A robot's claw locks a soil probe in place between two mirrored fingers. Each finger is carried by two equal cranks, so it moves without turning. Two are needed a year.

Datum: the first crank's pin. x runs forward along the hand, y outward from its middle.

- Pins: 4 mm shoulders at (0, 0) and (22, -9.5), 4 mm long. A 1.8 mm washer takes part of that length.
- The probe's collar has its side face at y = -2.5 and its front face at x = 59.5. The corner between them is cut off at 45°, 2.5 mm wide. The collar's rear face is at x = 28.5.
- Shut, the finger must keep the collar from sliding forward and press it back against its seat. Opening carries the finger 9.5 mm outward and 9.5 mm back, and must free the collar.
- Pull on each finger: 10 N forward, as the probe leaves the soil.
- Wet soil and grit.

The finger works entirely in one plane, so it can be a flat laser-cut plate. The pins leave 2.2 mm beside the washer. A 2 mm sheet fits with 0.2 mm of play, and one shape turned over serves the other side.

The hook at the tip has a 45° face that lies on the collar's cut corner. Closing it pushes the collar both inward and back, so wear is taken up. Along the collar's side the jaw keeps 0.6 mm away, so that the corner touches first. The hook reaches 2.5 mm inward past the collar's side, and the 9.5 mm of opening clears it easily.

On the 45° face, 10 N of pull also pushes the tip outward with 10 N. About 31 mm behind it the jaw is some 8 mm deep, and both forces together give about 20 MPa, little for 5052.

A lug on the inner side carries the second pin. The pin holes are 4.2 mm, loose enough to turn with some grit in them.

CAD program (CadQuery, mm):

```python
"""Claw finger. The first crank's pin is the origin; the jaw's edge faces -y, and ends in a hook that draws the probe's collar back against its seat."""

import math
import cadquery as cq

SHEET = 2
CLAW_GEAR_AT = (22, 15)
CLAW_LINK_AT = (44, 5.5)
CLAW_LINK = 26
CLAW_ANGLE = 30
CLAW_PIN_HOLE = 4.2
KNUCKLE = (CLAW_GEAR_AT[0] + CLAW_LINK * math.cos(math.radians(CLAW_ANGLE)), CLAW_GEAR_AT[1] + CLAW_LINK * math.sin(math.radians(CLAW_ANGLE)))
LINK_SHIFT = (CLAW_LINK_AT[0] - CLAW_GEAR_AT[0], CLAW_LINK_AT[1] - CLAW_GEAR_AT[1])
PROBE = (56, 45, 15)
PROBE_AT = 76
CLAMP_L = 28
CLAMP_WALL = 3
JAW_W, JAW_PLAY, HOOK, HOOK_L = 9, 0.6, 2.5, 5  # the fingers hook over the collar's 45 degree front corners
JAW_Y = PROBE[1] / 2 + CLAMP_WALL

side, front = JAW_Y - KNUCKLE[1], PROBE_AT + CLAMP_L - KNUCKLE[0]
jaw, hook, tip = side + JAW_PLAY, side - HOOK, front + HOOK_L
finger = (
    cq.Workplane("XY")
    .polyline([(-5, -4), (20, -15), (27, -15), (27, jaw), (front - HOOK - JAW_PLAY, jaw), (front, hook), (tip, hook), (tip, jaw + JAW_W - 3), (-5, jaw + JAW_W)])
    .close()
    .extrude(SHEET)
    .edges("|Z")
    .fillet(2)
    .faces(">Z")
    .workplane(origin=(0, 0, SHEET))
    .pushPoints([(0, 0), LINK_SHIFT])
    .hole(CLAW_PIN_HOLE)
)

result = finger
```
